The battery of an underwater vehicle slides in and out of the hull on a tray. This part lies under the tray, one on each side, and slides on a rail.

- Tray and contents: about 200 kg. The tray is 1,004 mm long, of 4.76 mm aluminium that can be tapped.
- Rails: aluminium, 40 mm wide, their centres 115 mm from the middle. Cross frames between them lie 15 mm below the rails' tops.
- The tray must be guided sideways and find its way between the rails by itself.
- When home, an M8 screw clamps each side of the tray to its rail, on the rail's centre line, 18 mm from the tray's front edge. The clamping must not creep loose.
- The last 40 mm at the tray's rear belong to a fixed stop.
- Dry, no grease. 50 a year.

Aluminium would gall on aluminium without grease, so the runner is acetal. At a friction of about 0.25, the tray moves with 200 × 9.81 × 0.25 = 490 N, a pull for two people.

A 4 mm strip covers the rail's full width. Along its inner edge a lip, 14 mm wide, hangs 8 mm down beside the rail with 0.5 mm of play, and stays 7 mm above the frames. At both ends the lip is cut back by 8 mm over 25 mm, so the tray centres itself as it enters. The length of 959 mm leaves the stop its room.

Five M4 screws go up through the lip into the tray, where the plastic is 12 mm thick and their heads can be sunk. Plastic under the M8 clamp would creep, so an 11.9 mm hole takes a pressed-in steel sleeve. There is such a hole at each end, so one part, milled from flat bar, serves either side.

The part in OpenSCAD (millimetres):

```openscad
// Tray runner. x runs along the rail from the runner's mid-length, y outboard from the rail's centre line, z up from the tray's underside.

$fn = 96;
eps = 0.01;

CLEAR_M4 = 4.5;  // ISO 273 medium
SLEEVE_D_M8 = 12;  // outside diameter of the sleeves that keep the screws' load off the plastic
RAIL_W = 40;
// their lips guide the tray between the rails
RUNNER_T = 4;
RUNNER_LIP = [14, 8];
RUNNER_PLAY = 0.5;
RUNNER_LEAD = [25, 8];
RUNNER_SHORT = 45;
TRAY_LIP = 36;
BATTERY = [216, 316, 250];
BATTERY_COUNT = 4;
BATTERY_X = 25;
BATTERY_FROM = BATTERY_X - BATTERY_COUNT * BATTERY[0] / 2;
BATTERY_TO = BATTERY_X + BATTERY_COUNT * BATTERY[0] / 2;
STOP_W = 40;
TRIM = [64, 300, 10];
TRAY_FROM = BATTERY_FROM - STOP_W;
TRAY_TO = BATTERY_TO + TRIM[0] + TRAY_LIP;
RUNNER_L = TRAY_TO - TRAY_FROM - RUNNER_SHORT;
RUNNER_INNER = -RAIL_W / 2 - RUNNER_PLAY;
RUNNER_SEAT = 7.5;
RUNNER_SCREWS = [for (k = [-2:2]) [210 * k, RUNNER_INNER - RUNNER_LIP[0] / 2]];
RUNNER_SLEEVES = [for (side = [-1, 1]) [side * (RUNNER_L - TRAY_LIP) / 2, 0]];

module runner_lip() {
    end = RUNNER_L / 2;
    outer = RUNNER_INNER - RUNNER_LIP[0];
    lead = RUNNER_LEAD[0];
    inward = RUNNER_LEAD[1];
    polygon([
        [end, outer],
        [end, RUNNER_INNER - inward],
        [end - lead, RUNNER_INNER],
        [-end + lead, RUNNER_INNER],
        [-end, RUNNER_INNER - inward],
        [-end, outer]
    ]);
}

module screw_hole() {
    bottom = -RUNNER_T - RUNNER_LIP[1];
    translate([0, 0, bottom - eps])
        cylinder(d = CLEAR_M4, h = -bottom + 2 * eps);
    translate([0, 0, -RUNNER_SEAT - 10])
        cylinder(r = 4, h = 10);
}

module tray_runner() {
    difference() {
        union() {
            translate([-RUNNER_L / 2, RUNNER_INNER - RUNNER_LIP[0], -RUNNER_T])
                cube([RUNNER_L, RAIL_W + RUNNER_PLAY + RUNNER_LIP[0], RUNNER_T]);
            translate([0, 0, -RUNNER_T - RUNNER_LIP[1]])
                linear_extrude(RUNNER_T + RUNNER_LIP[1])
                    runner_lip();
        }
        for (place = RUNNER_SCREWS)
            translate(place)
                screw_hole();
        for (place = RUNNER_SLEEVES)
            translate([place[0], place[1], -RUNNER_T - eps])
                cylinder(r = SLEEVE_D_M8 / 2 - 0.05, h = RUNNER_T + 2 * eps);
    }
}

tray_runner();
```
